- Shuts a toy dog's lower jaw on a light toy bone. A child opens it by hand.
- Datum: the jaw's hinge axis; forward is toward the nose.
- On the axis is a sleeve, 3.9 mm across and 5.6 mm long, between two lugs of the jaw that are 6 mm apart.
- The moving side is a flat plate of the jaw. With the jaw shut, its underside is 3 mm above the axis and begins 21 mm ahead of it.
- The fixed side is the rear edge of the palate, 3 mm ahead of the axis and 16 mm above it.
- Torque: at least 25 mN m with the jaw shut, and no more than 45 mN m with it 20 degrees open, so that it can't hurt a finger.
- Dry, indoors; 100,000 a year.

A torsion spring fits round the hinge itself and needs no room elsewhere. It is wound from 0.8 mm spring steel wire.

The coil is 4.4 mm inside, which leaves 0.25 mm all round the sleeve; opening the jaw winds it tighter by less than 0.1 mm. With 4.75 turns at 1 mm pitch it is 5.55 mm long and fits between the lugs.

One leg rises 18 mm and leans on the palate's edge. The other runs 26 mm forward, so its last 5 mm lie under the plate. Both leave the coil on a tangent, and each touches its neighbour with the side of the wire, so neither needs a hook.

Legs included, the rate is about 45 mN m per radian. Twenty degrees add 16 mN m, so 27 mN m shut becomes 43 mN m open. That is only 2 mN m inside each limit. The wire then sees about 1 GPa, well under what such thin spring wire bears. For the preload the free spring is wound about 34 degrees less than it sits here.

Torsion springs are commonly held to 10% of their torque, here 3 mN m shut and 4 mN m open, so some of these would miss a limit. The wire must become 0.7 mm, on the same centreline. The rate then falls to about 27 mN m per radian, and a free spring wound about 64 degrees less gives 30 mN m shut and 39 mN m open. Ten percent either way stays inside both limits. That wire sees about 1.3 GPa, which it still bears.

The part in CadQuery (millimetres):

```python
"""Jaw spring, as it sits with the jaw shut. About z, the hinge's axis; +x is forward and -y is up. One leg lifts the jaw's plate from under it, and the other leans on the palate's edge."""

import math
import cadquery as cq

SPRING_WIRE, SPRING_COIL, SPRING_PITCH, SPRING_TURNS, SPRING_LEGS = 0.8, 2.6, 1, 4.75, (26, 18)


def polar(radius, angle, about=(0, 0)):
    return about[0] + radius * math.cos(math.radians(angle)), about[1] + radius * math.sin(math.radians(angle))


turns = cq.Wire.makeHelix(SPRING_PITCH, SPRING_PITCH * SPRING_TURNS, SPRING_COIL).Edges()[0]
start, end = turns.startPoint(), turns.endPoint()
path = cq.Wire.assembleEdges(
    [
        turns,
        cq.Edge.makeLine(cq.Vector(SPRING_COIL, -SPRING_LEGS[1], 0), start),
        cq.Edge.makeLine(end, end + cq.Vector(*polar(SPRING_LEGS[0], 360 * SPRING_TURNS + 90), 0)),
    ]
)

spring = (
    cq.Workplane("XZ", origin=(SPRING_COIL, -SPRING_LEGS[1], 0))
    .circle(SPRING_WIRE / 2)
    .sweep(path, transition="transformed")
)

result = spring
```
